The forearm of a heavy robot hinges in a fork, and this stub carries its right-hand bearing. Measured inwards from the ear's outer face, the ear has a 90 mm bore and is 82 mm thick. The forearm's face follows at 87 mm, with a lip seal for a 90 mm shaft just inside it. The taper bearing's inner ring, 70 mm bore and 24 mm wide, starts at 99 mm, behind a 1 mm shim. The stub presses on this ring to set the preload, and sees up to 30 kN across it while the arm swings back and forth. It must go in and come out from outside, where a thin cover closes it. The ear's face is 162 mm across. We make 1,000 robots a year, for three-shift work.

The stub is a stepped shaft with a flange. A 90 mm land fills the ear and runs on under the seal; its shoulder at 98 mm presses shim and bearing. The 70 mm journal beyond it is ground for a light press fit. No grinding wheel can cut a sharp corner at the shoulder, and a radius left there would hold the shim off it. So the wheel runs out into a relief groove at the shoulder, 2 mm wide and 0.3 mm deep. The groove's own corner is turned to a radius of 0.3 mm at most, and so stays below the journal. The groove ends at 100 mm, under the rounded edge of the bearing's ring, and takes nothing from its seat.

At the shoulder the load acts some 13 mm away: 30 kN × 13 mm on the groove's 69.4/44 mm section gives about 14 MPa. Even if the groove's corner raises that fourfold, to 56 MPa, 42CrMo4 bears it without end. So a 44 mm bore right through costs no strength that matters and saves weight.

The 160 mm flange would turn most of a solid bar to chips, so the blank is forged in 42CrMo4, then turned and ground. Six M10 screws with sunk heads hold the stub. Three M10 threads between them take jacking screws to push it out, and three M5 threads hold the cover.

CAD program (CadQuery, mm):

```python
"""Elbow trunnion."""

import math
import cadquery as cq

LEAD_IN = 0.7
PLAY = 0.04
PRESS = 0.012  # of a bearing's cone on its ground journal, k5
PITCH = {3: 0.5, 4: 0.7, 5: 0.8, 6: 1, 8: 1.25, 10: 1.5, 12: 1.75, 16: 2, 20: 2.5}
CLEAR = {3: 3.4, 4: 4.5, 5: 5.5, 6: 6.6, 8: 9, 10: 11, 12: 13.5, 16: 17.5, 20: 22}
COUNTERBORE = {5: 10, 6: 11, 8: 15, 10: 18, 12: 20, 16: 26}

# elbow bearing 30214
BEARING_BORE = 70
BEARING_CONE = 24
BEARING_LAND = 90  # shoulder that the lip seal runs on
BEARING_SUNK = 12  # a cone's back, under the face of its housing
SHIM = 1  # DIN 988 rings behind a cone, picked for 0.05 of preload from the gauged widths of fork and bearing pair
ELBOW_EARS_Y, ELBOW_HUB_Y, ELBOW_R, ELBOW_BOLT_R = (-137, 227), (-50, 140), 82, 62

TRUNNION_FLANGE = 18
TRUNNION_SUNK = 11
ELBOW_BORE = 44
TRUNNION_LAND = ELBOW_HUB_Y[0] - ELBOW_EARS_Y[0] + BEARING_SUNK - SHIM
RELIEF_W, RELIEF_DEPTH = 2, 0.3  # the grinding wheel runs out here, at the shoulder; corner radius 0.3 at most


def revolved(points):
    """A half section of (radius, z), turned about z."""
    return cq.Workplane("XZ").polyline(points).close().revolve(360, (0, 0, 0), (0, 1, 0))


def tap(d, depth):
    """Cutter of a blind tapped hole, with its mouth at z = 0."""
    r, core = d / 2, (d - PITCH[d]) / 2
    drilled = depth + math.ceil(3 * PITCH[d])
    return revolved([(0, -drilled - 0.6 * core), (core, -drilled), (core, -depth), (r, -depth), (r, 1), (0, 1)]).val()


# z = 0 lies on the ear, and the flange outside it. Studs draw it into its cone, and three jacking screws draw it out.
tip = -TRUNNION_LAND - SHIM - BEARING_CONE - 1
journal_r = (BEARING_BORE + PRESS) / 2
relief_r = BEARING_BORE / 2 - RELIEF_DEPTH
land_r = (BEARING_LAND - PLAY) / 2
flange_r = ELBOW_R - 2
bore_r = ELBOW_BORE / 2

body = revolved([
    (bore_r + LEAD_IN, tip),
    (journal_r - LEAD_IN, tip),
    (journal_r, tip + LEAD_IN),
    (journal_r, -TRUNNION_LAND - RELIEF_W),
    (relief_r, -TRUNNION_LAND - RELIEF_W),  # relief groove
    (relief_r, -TRUNNION_LAND),
    (land_r - LEAD_IN, -TRUNNION_LAND),
    (land_r, -TRUNNION_LAND + LEAD_IN),
    (land_r, 0),
    (flange_r - LEAD_IN, 0),
    (flange_r, LEAD_IN),
    (flange_r, TRUNNION_FLANGE - LEAD_IN),
    (flange_r - LEAD_IN, TRUNNION_FLANGE),
    (bore_r + LEAD_IN, TRUNNION_FLANGE),
    (bore_r, TRUNNION_FLANGE - LEAD_IN),
    (bore_r, tip + LEAD_IN),
])

screw = tap(5, 10)
result = (
    body.faces(">Z").workplane()
    # studs, with their heads sunk
    .polarArray(ELBOW_BOLT_R, 0, 360, 6)
    .cboreHole(CLEAR[10], COUNTERBORE[10], TRUNNION_SUNK)
    # jacking screws
    .polarArray(ELBOW_BOLT_R, 30, 360, 3)
    .hole(10)
    .polarArray(ELBOW_BOLT_R, 90, 360, 3)
    .cutEach(lambda loc: screw.moved(loc), True)
)
```
